Our laser rangefinder looks through two lenses side by side, one sending and one receiving. Each needs a mount that holds it square, centred and at the right distance, with no adjustment afterwards.

Zero is the front face of the instrument's bulkhead, positive forward. The lens is 66 mm in diameter with an 8 mm thick edge, and its flat rear face must stand at 26 mm. A threaded ring, M70 × 1 and 7 mm long, holds it from the front. Behind zero, the bulkhead has a 64 mm centring bore, of which the first 2 mm are yours, and then a 60 mm light opening. A black light tube, 56 mm inside, stands in that opening, and its flange fills the centring bore from 2 to 4 mm deep, right behind your part. A square plate, 8 mm thick with a 66 mm bore, lies on the bulkhead and holds your part down.

The two optical axes are 77 mm apart. The laser works at 850 nm, and stray light must not be reflected inside. Two are needed a year, for indoor use.

Centring and focus should come from the lathe, not from a fitter. The barrel is turned from 6061-T6 with a 64 mm spigot, 2 mm long, that drops into the bulkhead's bore. A shoulder at exactly 26 mm carries the lens's flat face.

The bore is 60 mm up to that shoulder, and the light tube behind it 56 mm. The light is widest at the lens and narrows toward the focus, so neither hides any that the seat lets through. It then widens to 66.1 mm, which leaves the glass 0.1 mm of play and, beside the shoulder's 0.5 mm chamfer, a seat 2.5 mm wide. A 70.6 mm relief lets the threading tool run out before the lens's front edge, and the M70 × 1 thread fills the last 8 mm.

Outside, a 66.09 mm length is pressed into the plate. The body in front is 76 mm across: 3 mm of wall around the thread, and 1 mm between neighbouring barrels.

Black anodising dulls the inside to the eye, but the usual dyed coat still reflects much of the laser's light at 850 nm, so on its own it would miss the need for an inside without reflections. The whole 60 mm bore is therefore painted over the anodising, before the lens goes in, with a matt paint that is black in the near infrared too. All the rest is masked: paint on the lens seat, or on the spigot's end face, which meets the light tube's flange, would shift the lens, and paint around the glass, in the thread or on the spigot's outside would make them bind.

The model, in CadQuery:

```python
"""Lens barrel."""

import cadquery as cq

LEAD_IN = 0.5
WIDE_PRESS_FIT = 0.09
SLIP_FIT = -0.03
LENS_D = 66
APERTURE = 60  # this bore is painted matt black for 850 nm; all the rest is masked
RING_THREAD = (70, 1)
LENS_SEAT, LENS_PILOT = (64, 4), 2  # a bored seat in the bulkhead centres each barrel and its light tube
BARREL = [(-LENS_PILOT, LENS_SEAT[0] + SLIP_FIT), (0, LENS_D + WIDE_PRESS_FIT), (8, 76), (42, 0)]
BARREL_BORE = [(-LENS_PILOT, APERTURE), (26, LENS_D + 0.1), (32, 70.6), (34, RING_THREAD[0]), (42, 0)]


def contour(steps, inside=False, chamfer=LEAD_IN):
    """The (z, radius) line of a stepped shaft or bore; corners that stand out are chamfered."""
    line, out = [], -1 if inside else 1
    radii = [None, *[d / 2 for _, d in steps[:-1]], None]
    for k, ((z0, d), (z1, _)) in enumerate(zip(steps, steps[1:])):
        r = d / 2
        proud = [other is None or out * (r - other) > 1.5 * chamfer for other in (radii[k], radii[k + 2])]
        line += [(z0, r - out * chamfer), (z0 + chamfer, r)] if proud[0] else [(z0, r)]
        line += [(z1 - chamfer, r), (z1, r - out * chamfer)] if proud[1] else [(z1, r)]
    return line


def turn(outside, bore):
    outer, inner = contour(outside), contour(bore, inside=True)
    return (
        cq.Workplane("XZ")
        .polyline([(r, z) for z, r in outer + inner[::-1]])
        .close()
        .revolve(360, (0, 0), (0, 1))
    )


result = turn(BARREL, BARREL_BORE)
```
